Please draw the loose winding key for our clockwork engine. A six-year-old has to manage it: the spring asks for 0.2 N m at the end of winding.

The arbor ends in a 3 mm square, 4 mm long, with its corners trimmed to 3.9 mm across. Measure outward from the shoulder where the square begins. The wheel beside it stands out 4.6 mm, 11 mm from the arbor's axis, and the edge of the floor stands out 8.2 mm, 10 mm from the axis. The key has to turn full circles past both with fingers on it. It will be dropped, lost in toy boxes and handled with damp hands, so it shouldn't rust or have sharp edges. One goes with each engine, 8,000 a year.

Grip comes first. The bow is 26 mm across, so fingers 10 mm either side of the axis need 10 N each for 0.2 N m. It is 2.2 mm thick, with a 6.5 mm hole in each lobe. It begins 17.5 mm from the key's mouth, 9 mm outside the floor's edge, which leaves room for fingertips.

The key is die-cast in zinc, tumbled to dull its edges and nickel plated, so it can't rust. The rounded outline of the bow costs nothing extra. A slide forms the socket. That needs draft, so the square narrows from 3.35 mm at the mouth to about 3.1 at the bottom and still clears the arbor's 3 mm. It is 5 mm deep, so the key seats on the shoulder before the square bottoms.

Round the socket the barrel is 6.4 mm across, which leaves 1 mm of wall at the corners. Behind it the shank thins to 4 mm, where 0.2 N m gives only 16 MPa.

The part in FreeCAD (millimetres):

```python
"""Key."""

import math

import FreeCAD as App
import Part
from FreeCAD import Vector

SQUARE = 3
KEY_D, KEY_L, KEY_BOW_R, KEY_BOW_T, KEY_SOCKET = 6.4, 24, 6.5, 2.2, 5


def rounded_square(x, side, radius):
    c = side / 2 - radius
    d = radius * math.sqrt(0.5)
    arcs = [
        Part.Arc(
            Vector(x, c + radius, c), Vector(x, c + d, c + d), Vector(x, c, c + radius)
        ),
        Part.Arc(
            Vector(x, -c, c + radius), Vector(x, -c - d, c + d), Vector(x, -c - radius, c)
        ),
        Part.Arc(
            Vector(x, -c - radius, -c), Vector(x, -c - d, -c - d), Vector(x, -c, -c - radius)
        ),
        Part.Arc(
            Vector(x, c, -c - radius), Vector(x, c + d, -c - d), Vector(x, c + radius, -c)
        ),
    ]
    edges = []
    for arc, following in zip(arcs, arcs[1:] + arcs[:1]):
        edges.append(arc.toShape())
        edges.append(Part.LineSegment(arc.EndPoint, following.StartPoint).toShape())
    return Part.Wire(edges)


def key_socket():
    inset = KEY_SOCKET * math.tan(math.radians(1.5))
    mouth = rounded_square(0, SQUARE + 0.35, 0.5)
    end = rounded_square(KEY_SOCKET, SQUARE + 0.35 - 2 * inset, 0.5 - inset)
    return Part.makeLoft([mouth, end], True, True)


left, right = KEY_L - KEY_BOW_R, KEY_L + KEY_BOW_R
z = -KEY_BOW_T / 2
outline = Part.Wire([
    Part.LineSegment(Vector(right, -KEY_BOW_R, z), Vector(right, KEY_BOW_R, z)).toShape(),
    Part.Arc(
        Vector(right, KEY_BOW_R, z),
        Vector(KEY_L, 2 * KEY_BOW_R, z),
        Vector(left, KEY_BOW_R, z),
    ).toShape(),
    Part.LineSegment(Vector(left, KEY_BOW_R, z), Vector(left, -KEY_BOW_R, z)).toShape(),
    Part.Arc(
        Vector(left, -KEY_BOW_R, z),
        Vector(KEY_L, -2 * KEY_BOW_R, z),
        Vector(right, -KEY_BOW_R, z),
    ).toShape(),
])
bow = Part.Face(outline).extrude(Vector(0, 0, KEY_BOW_T))
for y in (-KEY_BOW_R, KEY_BOW_R):
    bow = bow.cut(
        Part.makeCylinder(KEY_BOW_R / 2, KEY_BOW_T + 2, Vector(KEY_L, y, z - 1))
    )

profile = Part.makePolygon([
    Vector(0, 0, 0),
    Vector(KEY_L, 0, 0),
    Vector(KEY_L - 1, KEY_D / 2 - 1.2, 0),
    Vector(KEY_SOCKET + 4, KEY_D / 2 - 1.2, 0),
    Vector(KEY_SOCKET + 1, KEY_D / 2, 0),
    Vector(0.3, KEY_D / 2, 0),
    Vector(0, KEY_D / 2 - 0.3, 0),
    Vector(0, 0, 0),
])
shank = Part.Face(profile).revolve(Vector(0, 0, 0), Vector(1, 0, 0), 360)

# Its socket fits the arbor's 3 mm square
result = bow.fuse(shank).cut(key_socket()).removeSplitter()
Part.show(result)
```
